Two hand latches keep a drone's 9.3 kg battery plugged in, and this part carries them across the frame. Zero is the middle between two rails at the level of their tops; the rails are 24 mm wide, centred at x = ±142, with M4 threads at ±137 and ±147. The latches turn on M5 screws at x = ±100, 20 mm up. An M8 ball plunger sits 17 mm outboard of each pivot, and a 5 mm stop pin 19.8 mm inboard and 2.9 mm lower. Between tank and battery there are 34 mm, but only 22 mm above a height of 12 mm within x = ±77, where the tank bulges; the threads lie 10 mm behind the tank's lower face. At 2 g each latch pulls up with 91 N. 600 a year.

It needs a foot to screw down and an upright face for the pivots, which is an angle. Stock 6061 angle, 20 x 30 mm and 4 mm thick, needs only sawing to 308 mm, and drilling and tapping in a jig. At 600 a year no tool would pay.

The upright stands on the battery side. That leaves the tank's bulge free above and puts the foot, 20 mm deep, under it where there is more room.

Strength is no issue. From pivot to nearest screw is 37 mm, so 91 N makes 3.4 N m. The upright alone has a section modulus of 4 x 30² / 6 = 600 mm³, which gives about 6 MPa. The foot bears more: the pull acts 15 mm behind its screws and bends it with 1.4 N m. Over a rail's 24 mm, less two 4.5 mm holes, its modulus is 15 x 4² / 6 = 40 mm³, which gives about 34 MPa, still far below the 240 MPa at which 6061-T6 yields. The 4 mm wall is there for the holes: it holds the pressed stop pin and gives the M8 plunger three turns of thread. Two screws at each end go into the rail.

The part in CadQuery (millimetres):

```python
"""Latch bar. z counts from the rails' mid-height, so their tops lie at z = 20; y runs toward the battery, with the tank's lower face at y = 88."""

from math import asin, cos, degrees, radians, sin
import cadquery as cq

CLEAR = {3: 3.4, 4: 4.5, 5: 5.5, 6: 6.2, 8: 8.2}  # holes for screws
RAIL_W = 24
RAIL_H = 40
RAIL_X = 142
DOWEL_D = 5
BAR_Y, BAR_FOOT, BAR_H, BAR_T = 110, 20, 30, 4  # angle between tank and battery
BAR_SCREWS = [(side * (RAIL_X + dx), BAR_Y - 12) for side in (1, -1) for dx in (-5, 5)]
LATCH_X, LATCH_Z, LATCH_SWING, LATCH_HOLE = 100, 40, 65, 5.2
PEG_RADIUS = 20
LATCH_HOOK_W = 18
DETENT_RADIUS = 17
PLUNGER_D = 8


def polar(radius, angle):
    return radius * cos(radians(angle)), radius * sin(radians(angle))


LATCH_STOP = polar(PEG_RADIUS, 90 + LATCH_SWING + 2 * degrees(asin((LATCH_HOOK_W + DOWEL_D) / (4 * PEG_RADIUS))))  # the open hook meets this pin
LATCH_DETENTS = [polar(DETENT_RADIUS, -angle) for angle in (0, LATCH_SWING)]

length, foot = 2 * RAIL_X + RAIL_W, RAIL_H / 2
bar = (
    cq.Workplane("YZ")
    .polyline([
        (BAR_Y - BAR_FOOT, foot),
        (BAR_Y, foot),
        (BAR_Y, foot + BAR_H),
        (BAR_Y - BAR_T, foot + BAR_H),
        (BAR_Y - BAR_T, foot + BAR_T),
        (BAR_Y - BAR_FOOT, foot + BAR_T),
    ])
    .close()
    .extrude(length / 2, both=True)
)
bar = bar.cut(
    cq.Workplane("XY", origin=(0, 0, foot))
    .pushPoints(BAR_SCREWS)
    .circle(CLEAR[4] / 2)
    .extrude(BAR_T)
)
for d, (x, z) in ((LATCH_HOLE, (0, 0)), (DOWEL_D, LATCH_STOP), (PLUNGER_D, LATCH_DETENTS[0])):
    bar = bar.cut(
        cq.Workplane("XZ", origin=(0, BAR_Y, 0))
        .pushPoints([(side * (LATCH_X + x), LATCH_Z + z) for side in (1, -1)])
        .circle(d / 2)
        .extrude(BAR_T)
    )

result = bar
```
